We need a hand knob for the clamping screw of a laboratory rod holder, 40,000 a year. Fingers must reach 1.5 N·m in comfort, and it must survive 2 N·m.

Measure from the face of the holder's boss when the screw is fully home. The boss is 16 mm across with a 9 mm countersink, and the knob is the stop that lands on it.

The steel stud on the same axis has:
- an M8 thread that ends 0.5 mm out;
- a plain 10 mm shoulder from 2.5 to 9 mm;
- a hexagonal head from 9 to 14 mm, 11 mm across flats and 12 mm across its blunt corners.

Knob and stud must never part. Run home empty with a hard hand, the stud pulls on the knob with up to 1,560 N. A storage drawer limits the knob to 30 mm from the boss. Expect water, 70% ethanol and a drying cabinet at 100 °C.

A rigid one-piece knob can't be pushed over a head wider than its shoulder and still hold it, so I mould the knob round the stud. Phenolic (bakelite) keeps its stiffness at 100 °C and stands ethanol.

- **Rim:** 35 mm across with eight lobes, so two opposed fingers push 43 N each at 1.5 N·m. Total height is 22 mm.
- **Hub:** 20 mm across, which leaves almost 4 mm of wall over the head's corners. The ledge under the head is about 25 mm², so 1,560 N presses it with 63 MPa, which phenolic bears in compression.
- **Collar:** 14 mm across, landing on the boss outside its countersink. A socket 10.5 mm wide and 2.5 mm deep reaches the stud's shoulder, where the core seals, and gives the thread's run-out room.
- **Recess:** a ring 6 mm deep between hub and rim avoids a thick mass that would cure unevenly.

The mould parts at the rim's lower edge, with 1° of draft each way.

CAD program (CadQuery, mm):

```python
"""Knob."""

import math

import cadquery as cq

LENGTH = 144  # over the knobs, screws closed
BODY_L = 100
EDGE_R = 0.4
KNOB_D, KNOB_H = 35, (LENGTH - BODY_L) / 2
COLLAR_D, COLLAR_H = 14, 2
HUB_D, HUB_R = 20, 0.6
RIM_Z, RIM_H = 11, 9
LOBES, LOBE_R, FLUTE_R, FLUTE_DEPTH = 8, 2.5, 5.5, 1.7
DOME_D, DOME_STEP = 30, 0.4
RECESS_D = 27.5
RECESS_Z, RECESS_R = 17, 1.2  # floor of the recess
DRAFT = 1
HEAD_D, HEAD_AF, HEAD_Z, HEAD_H = 12, 11, 9, 5  # blunt-cornered hexagon that keys the knob
SHOULDER_D, SHOULDER_Z = 10, 2.5  # its plain face shuts the knob's mould and keeps resin off the thread
SOCKET_D = SHOULDER_D + 0.5  # in the knob's collar, up to the shoulder: room for the thread's run-out


def make_stud():
    """The head and shoulder of the stud, as far as the knob encloses them."""
    head = (
        cq.Workplane("XY", origin=(0, 0, HEAD_Z))
        .polygon(6, HEAD_AF / math.cos(math.pi / 6))
        .extrude(HEAD_H)
        .intersect(cq.Workplane("XY", origin=(0, 0, HEAD_Z)).circle(HEAD_D / 2).extrude(HEAD_H))
    )
    shoulder = (
        cq.Workplane("XY", origin=(0, 0, SHOULDER_Z))
        .circle(SHOULDER_D / 2)
        .extrude(HEAD_Z - SHOULDER_Z)
    )
    return head.union(shoulder)


def lobe_outline(z, inset):
    """The rounded lobes and flutes at height z, drawn in by inset."""
    knob_r, flute_r, lobe_r = KNOB_D / 2 - inset, FLUTE_R + inset, LOBE_R - inset
    flute_x = KNOB_D / 2 - FLUTE_DEPTH + FLUTE_R
    lobe_x = KNOB_D / 2 - LOBE_R
    pitch = 2 * math.pi / LOBES

    # one flute on +x, with the rounded corner above it
    angle = math.acos(
        (lobe_x**2 + flute_x**2 - (FLUTE_R + LOBE_R) ** 2) / (2 * lobe_x * flute_x)
    )
    center = cq.Vector(lobe_x * math.cos(angle), lobe_x * math.sin(angle), 0)
    outward = center.normalized()
    inward = (cq.Vector(flute_x, 0, 0) - center).normalized()
    rim = center + outward * lobe_r
    corner = center + (outward + inward).normalized() * lobe_r
    flank = center + inward * lobe_r

    def turned(x, y, a):
        return (x * math.cos(a) - y * math.sin(a), x * math.sin(a) + y * math.cos(a))

    outline = cq.Workplane("XY", origin=(0, 0, z)).moveTo(*turned(rim.x, -rim.y, pitch / 2))
    for i in range(LOBES):
        a = (i + 0.5) * pitch
        outline = (
            outline.threePointArc(turned(corner.x, -corner.y, a), turned(flank.x, -flank.y, a))
            .threePointArc(turned(flute_x - flute_r, 0, a), turned(flank.x, flank.y, a))
            .threePointArc(turned(corner.x, corner.y, a), turned(rim.x, rim.y, a))
            .threePointArc(turned(knob_r, 0, a + pitch / 2), turned(rim.x, -rim.y, a + pitch))
        )
    return outline.close().val()


def knob_outside():
    """The knob as the mould forms it, parted at the lower edge of the rim."""
    slope = math.tan(math.radians(DRAFT))

    lobes = cq.Solid.makeLoft(
        [lobe_outline(RIM_Z, 0), lobe_outline(RIM_Z + RIM_H, RIM_H * slope)], True
    )
    recess = (
        cq.Workplane("XY", origin=(0, 0, RIM_Z))
        .circle(RECESS_D / 2)
        .extrude(RECESS_Z - RIM_Z, taper=DRAFT)
    )
    knob = cq.Workplane(obj=lobes).cut(recess).edges("<Z or >Z").fillet(EDGE_R)

    # hub and collar
    hub = (
        cq.Workplane("XZ")
        .polyline(
            [
                (0, 0),
                (COLLAR_D / 2 - COLLAR_H * slope, 0),
                (COLLAR_D / 2, COLLAR_H),
                (HUB_D / 2 - (RECESS_Z - COLLAR_H) * slope, COLLAR_H),
                (HUB_D / 2, RECESS_Z),
                (0, RECESS_Z),
            ]
        )
        .close()
        .revolve(360, (0, 0, 0), (0, 1, 0))
    )
    knob = (
        knob.union(hub)
        .edges()
        .filter(lambda e: abs(e.Center().z - RECESS_Z) < 1e-4)
        .fillet(RECESS_R)
    )
    knob = (
        knob.edges("%CIRCLE")
        .filter(lambda e: e.Center().z < COLLAR_H + 1e-4)
        .fillet(HUB_R)
    )

    socket = cq.Workplane("XY").circle(SOCKET_D / 2).extrude(SHOULDER_Z, taper=DRAFT)
    knob = knob.cut(socket)

    rim_top = RIM_Z + RIM_H
    rise = KNOB_H - rim_top - DOME_STEP
    dome_r = ((DOME_D / 2) ** 2 + rise**2) / (2 * rise)
    dome_mid = (DOME_D / 4, KNOB_H - dome_r + math.sqrt(dome_r**2 - (DOME_D / 4) ** 2))
    dome = (
        cq.Workplane("XZ")
        .moveTo(0, KNOB_H)
        .threePointArc(dome_mid, (DOME_D / 2, rim_top + DOME_STEP))
        .lineTo(DOME_D / 2, rim_top)
        .lineTo(0, rim_top)
        .close()
        .revolve(360, (0, 0, 0), (0, 1, 0))
    )
    return knob.union(dome)


outside, stud = knob_outside(), make_stud()

result = outside.cut(stud)
```
